We need a sliding bolt that locks a tilting screen in two positions and is pulled down by a fingertip through a hole in the machine's side.

Datum: centre of that hole, 18 in diameter, on the side frame's inner face; x inward, y rearward, z up. The bolt slides on two 4 mm shoulder screws, shoulders 8 long, at (y 4.5, z -18) and (0.5, 22). The screen's side plate, at x 0.3 to 3.3, has notches 5.6 wide, centred near y -3.5, with their floor at z 42.5. Between them runs a track 3 mm lower. The screen loads the bolt sideways with about 3 N.

A spring, 5 across and 25 long when fitted, stands on a floor at z -51, at x 4.1, y -5.3.

Room: x up to 9, y from -10.5, z from -48; the screen's frame passes at z 38 and above. From behind, the film shuttle's arm comes forward to y 0.5, from x 4 inward, with its top at z -30. 400 a year.

The finger needs a broad plate to push and the notch a narrow tooth. Both come from one aluminium block, milled in three set-ups; 3 N asks for nothing stronger.

The body is 7.8 thick, which leaves 0.2 of play on the 8 mm shoulders. Two slots, 4.1 wide, allow 3.3 mm of travel, and their ends are the stops. The tooth is 5 wide, for 0.6 of play in the notch, and 2.8 thick, to stay clear of the screen's frame behind the side plate. Its tip stops 0.2 short of the notch's floor. Pulled down, it clears the track by about 0.5.

The fingertip enters a round pocket, 16 across and 6 deep, set 3 above the hole's centre. Its lower edge therefore starts 4 mm above the hole's edge and can go down the full 3.3.

A narrow foot reaches down at the front, 1.5 clear of the shuttle's arm, and holds the spring in a 5.5 mm hole 14 deep, so that the spring can't buckle or slip out.

The part in CadQuery (millimetres):

```python
"""Latch bolt, in the machine's coordinates: the brief's datum is at (100, 18.5, 153), and x points outward here."""

import cadquery as cq

WIDTH = 216
HEIGHT = 356
SIDE_T = 8
OUTER = WIDTH / 2
INNER = OUTER - SIDE_T
NOSE_R = 12
FINGER = (18.5, 153)
PIVOT = (NOSE_R, HEIGHT - NOSE_R)
SCREEN_X = INNER - 0.3
CHEEK_T = 3
NOTCH_R = 148.5
TOOTH_Y = 15
TOOTH_W = 5
BOLT_X, BOLT_Y, BOLT_Z, BOLT_TRAVEL, BOLT_GUIDES = (92, INNER - 0.2), (9, 30), (113, 128, 186), 3.3, [(23, 135), (19, 175)]
BOLT_SPRING, BOLT_SPRING_Z = (95.9, 13.2), (102, 127)
BOLT_POCKET = (FINGER[0], FINGER[1] + 3)  # a fingertip pushes its lower edge down the whole travel before it meets the edge of the hole in the side


def prism(sketch_x, far_x, sketch):
    """Extrudes a sketch, drawn in (y, z), between two limits in x."""
    return sketch(cq.Workplane("YZ", origin=(sketch_x, 0, 0))).extrude(far_x - sketch_x)


(front, rear), (foot, under, top), tip = BOLT_Y, BOLT_Z, PIVOT[1] - NOTCH_R - 0.2

bolt = (
    prism(*BOLT_X, lambda w: w.polyline([
        (front, foot), (front + 8.5, foot), (front + 8.5, under), (rear, under), (rear, top), (front, top),
    ]).close())
    .edges(cq.selectors.NearestToPointSelector((sum(BOLT_X) / 2, front + 8.5, under))).fillet(3.2)
    .edges("|X and (>Y or >Z)").fillet(2)
)

tooth = prism(
    SCREEN_X - CHEEK_T + 0.3, BOLT_X[1],
    lambda w: w.center(TOOTH_Y, (top + tip) / 2).rect(TOOTH_W, tip - top),
)
guides = prism(
    *BOLT_X,
    lambda w: w.pushPoints([(y, z + BOLT_TRAVEL / 2) for y, z in BOLT_GUIDES]).slot2D(BOLT_TRAVEL + 4.1, 4.1, 90),
)
pocket = prism(BOLT_X[1] - 6, BOLT_X[1], lambda w: w.center(*BOLT_POCKET).circle(16 / 2))
spring = (
    cq.Workplane("XY", origin=(0, 0, foot))
    .center(*BOLT_SPRING)
    .circle(5.5 / 2)
    .extrude(BOLT_SPRING_Z[1] - foot)
)

result = bolt.union(tooth).cut(guides).cut(pocket).cut(spring)
```
